An air cylinder needs its rear end closed, with an air port and room for the back of the piston. Datum: barrel end face, bore axis; mm, outward positive.

- Barrel: 68 square, corners 11; port strip 35 to 33 wide, top at 37. Other sides: two T-slots each, 14 apart, mouth 5, inside 6.5, lip 1.2, depth 5, to continue through. Counterbore 52 H7, 2 deep.
- O-ring 53×1.5 on the barrel's end.
- Four M12 screws, 50 square: heads 16×8.7, sunk; shanks 21; barrel threads 18 deep.
- Piston at rest: 49.2 diameter to -3.4, 47 diameter to +1.6, nut 17.3 across corners and rod end to +6.7. Its stop lands at +3, diameters 24.6 to 33.4, with up to 10 kN, and gives 0.9.
- Locating pin: 6 H9, 4 deep, centre of outer face.
- G1/8 port in the strip, 8 of thread.
- 10 bar; 16 outward at most; 20,000 yearly.

Most of the depth goes to the piston. I turn a 48 mm recess whose floor is the stop face at +3, which leaves 0.5 mm round the piston's 47 mm back. In its middle a 22.5 mm pocket runs on to +8.5, 1.8 mm beyond the resting rod end and still 0.9 mm clear when the stop is squeezed. The pocket stays inside the stop's 24.6 mm inner edge, so the stop lands on a full face.

With the cap 14.5 mm thick outside the barrel, 6 mm is left behind that pocket. The pin hole is milled 4.6 mm deep with a flat floor, so 1.4 mm of metal holds the pressure over a 5.8 mm circle. A pointed drill must not be used to that depth: its 118° point would run on 1.7 mm and break into the pocket.

6061-T6 profile, sawn, gives a dense blank. A 2 mm spigot centres it, and a face groove 1.15 mm deep takes the O-ring. Screw pockets 9 mm deep hide the heads over a 5.5 mm floor. A 4 mm drilling from the port meets a second one that opens in the recess floor, outside the stop.

The model, in CadQuery:

```python
"""Rear cap."""

import math
import cadquery as cq

WIDTH = 68
HEIGHT = 71
CORNER_R = 11
STRIP_TOP = 33
STRIP_FOOT = 35
STRIP_R = 0.8
PROFILE_EDGE_R = 0.3
SLOT_PITCH = 14
SLOT_MOUTH = 5  # T-slot for standard cylinder switches
SLOT_WIDTH = 6.5
SLOT_DEPTH = 5
SLOT_LIP = 1.2
AXIS_Z = WIDTH / 2
PORT_FACE = HEIGHT - AXIS_Z
EDGE = 0.3
PILOT_D = 52  # H7 counterbore in each end of the barrel, which centres the cap
SCREW_SQUARE = 50
CAP_T = 14.5
POCKET_D = 16.6
POCKET_DEPTH = 9
POCKET_OPEN = 22.5  # from the middle to where a pocket opens through its corner
SCREW_HOLE_D = 12.5
SPIGOT_D = PILOT_D - 0.05  # within f7
SPIGOT_L = 2
GLAND_ID, GLAND_OD, GLAND_DEPTH = 52.2, 56.4, 1.15  # face groove; squeezes the cap's O-ring 16 to 30 %
CAP_L = CAP_T + SPIGOT_L
PORT_AT = 8
PORT_D = 9.73
PORT_THREAD_L = 8
PORT_CORE = 8.8
PORT_CORE_L = 10
PORT_SINK_D = 10.8
AIR_D = 4
AIR_R = 20
AIR_PAST = 2  # each drilling runs on past the other's middle
DRILL_POINT = 118
HUB_ROOM_D = 48
NUT_ROOM_D, NUT_ROOM_DEPTH = 22.5, 10.5
CENTRING_D, CENTRING_L = 6, 4  # H9
CENTRING_DRILL_D, CENTRING_DRILL_L = 5.8, 4.6
HUB_L = 5
SCREW_PLACES = [(x * SCREW_SQUARE / 2, y * SCREW_SQUARE / 2) for x, y in ((1, 1), (-1, 1), (-1, -1), (1, -1))]


def revolved(*points, plane="XZ", origin=(0, 0, 0)):
    """A round feature from the closed outline through (radius, height) points."""
    return cq.Workplane(plane, origin=origin).polyline(points).close().revolve(360, (0, 0, 0), (0, 1, 0))


def drill_tip(d):
    return d / 2 / math.tan(math.radians(DRILL_POINT / 2))


def body_outline():
    """Rounded square with the port strip on top, as thick as the cap."""
    strip = (
        cq.Workplane("XY")
        .polyline([(STRIP_FOOT / 2, AXIS_Z), (STRIP_TOP / 2, PORT_FACE), (-STRIP_TOP / 2, PORT_FACE), (-STRIP_FOOT / 2, AXIS_Z)])
        .close()
        .extrude(CAP_T)
    )
    return (
        cq.Workplane("XY")
        .rect(WIDTH, WIDTH)
        .extrude(CAP_T)
        .edges("|Z")
        .fillet(CORNER_R)
        .union(strip)
        .edges("|Z")
        .filter(lambda e: abs(e.Center().x) < STRIP_FOOT / 2 + 1)
        .fillet(STRIP_R)
    )


def body_profile():
    """The outline with two switch slots in each side that has no port."""
    places = [(WIDTH / 2 - SLOT_DEPTH, y) for y in (-SLOT_PITCH / 2, SLOT_PITCH / 2)]
    slots = (
        cq.Workplane("XY")
        .pushPoints(places)
        .box(SLOT_DEPTH - SLOT_LIP, SLOT_WIDTH, CAP_T, centered=(False, True, False))
        .pushPoints(places)
        .box(SLOT_DEPTH, SLOT_MOUTH, CAP_T, centered=(False, True, False))
    )
    profile = body_outline()
    for angle in (180, 270, 360):
        profile = profile.cut(slots.rotate((0, 0, 0), (0, 0, 1), angle))
    return (
        profile.edges("|Z")
        .filter(lambda e: min(abs(e.Center().x), abs(e.Center().y)) < SLOT_PITCH)
        .fillet(PROFILE_EDGE_R)
    )


def head_pocket():
    """Pocket for a screw head, open through the corner."""
    opening = (
        cq.Workplane("XY", origin=(POCKET_OPEN, POCKET_OPEN, 0))
        .box(POCKET_D, POCKET_D, POCKET_DEPTH, centered=False)
    )
    return cq.Workplane("XY").pushPoints(SCREW_PLACES[:1]).circle(POCKET_D / 2).extrude(POCKET_DEPTH).union(opening)


def cap_blank():
    """The cap before its recess, pocket and centring hole are cut. The outer face lies on z = 0, the barrel's end face on z = CAP_T, and the port opens toward +y."""
    cap = body_outline()
    for angle in (0, 90, 180, 270):
        cap = cap.cut(head_pocket().rotate((0, 0, 0), (0, 0, 1), angle))
    # Broken edges round the outer face and its pockets, and at the seam with the barrel
    cap = cap.edges("<Z or >Z").chamfer(EDGE)
    cap = cap.intersect(body_profile())
    # Spigot, and round it the groove for the O-ring that seals on the barrel's end
    end = cq.Workplane("XY", origin=(0, 0, CAP_T))
    spigot = end.circle(SPIGOT_D / 2).extrude(SPIGOT_L).faces(">Z").edges().chamfer(EDGE)
    gland = end.circle(GLAND_OD / 2).circle(GLAND_ID / 2).extrude(-GLAND_DEPTH)
    screw_holes = cq.Workplane("XY").pushPoints(SCREW_PLACES).circle(SCREW_HOLE_D / 2).extrude(CAP_L)
    cap = cap.union(spigot).cut(gland).cut(screw_holes)
    # Port, and the two drillings that join it to the chamber
    air_l = PORT_FACE - AIR_R + AIR_PAST
    port = revolved(
        (0, 0),
        (PORT_SINK_D / 2, 0),
        (PORT_D / 2, -(PORT_SINK_D - PORT_D) / 2),
        (PORT_D / 2, -PORT_THREAD_L),
        (PORT_CORE / 2, -PORT_THREAD_L),
        (PORT_CORE / 2, -PORT_CORE_L),
        (AIR_D / 2, -PORT_CORE_L - drill_tip(PORT_CORE - AIR_D)),
        (AIR_D / 2, -air_l),
        (0, -air_l - drill_tip(AIR_D)),
        plane="XY",
        origin=(0, PORT_FACE, PORT_AT),
    )
    down_l = CAP_L - PORT_AT + AIR_PAST
    down = revolved(
        (0, 0),
        (AIR_D / 2, 0),
        (AIR_D / 2, -down_l),
        (0, -down_l - drill_tip(AIR_D)),
        origin=(0, AIR_R, CAP_L),
    )
    return cap.cut(port).cut(down)


hub_floor, nut_floor = CAP_L - HUB_L, CAP_L - NUT_ROOM_DEPTH
# Room for the piston's hub and for its nut
room = revolved(
    (0, nut_floor),
    (NUT_ROOM_D / 2, nut_floor),
    (NUT_ROOM_D / 2, hub_floor - EDGE),
    (NUT_ROOM_D / 2 + EDGE, hub_floor),
    (HUB_ROOM_D / 2, hub_floor),
    (HUB_ROOM_D / 2, CAP_L - EDGE),
    (HUB_ROOM_D / 2 + EDGE, CAP_L),
    (0, CAP_L),
)
# Centring hole, with a flat floor
centring = revolved(
    (0, 0),
    (CENTRING_D / 2 + EDGE, 0),
    (CENTRING_D / 2, EDGE),
    (CENTRING_D / 2, CENTRING_L),
    (CENTRING_DRILL_D / 2, CENTRING_L),
    (CENTRING_DRILL_D / 2, CENTRING_DRILL_L),
    (0, CENTRING_DRILL_L),
)

result = cap_blank().cut(room).cut(centring)
```
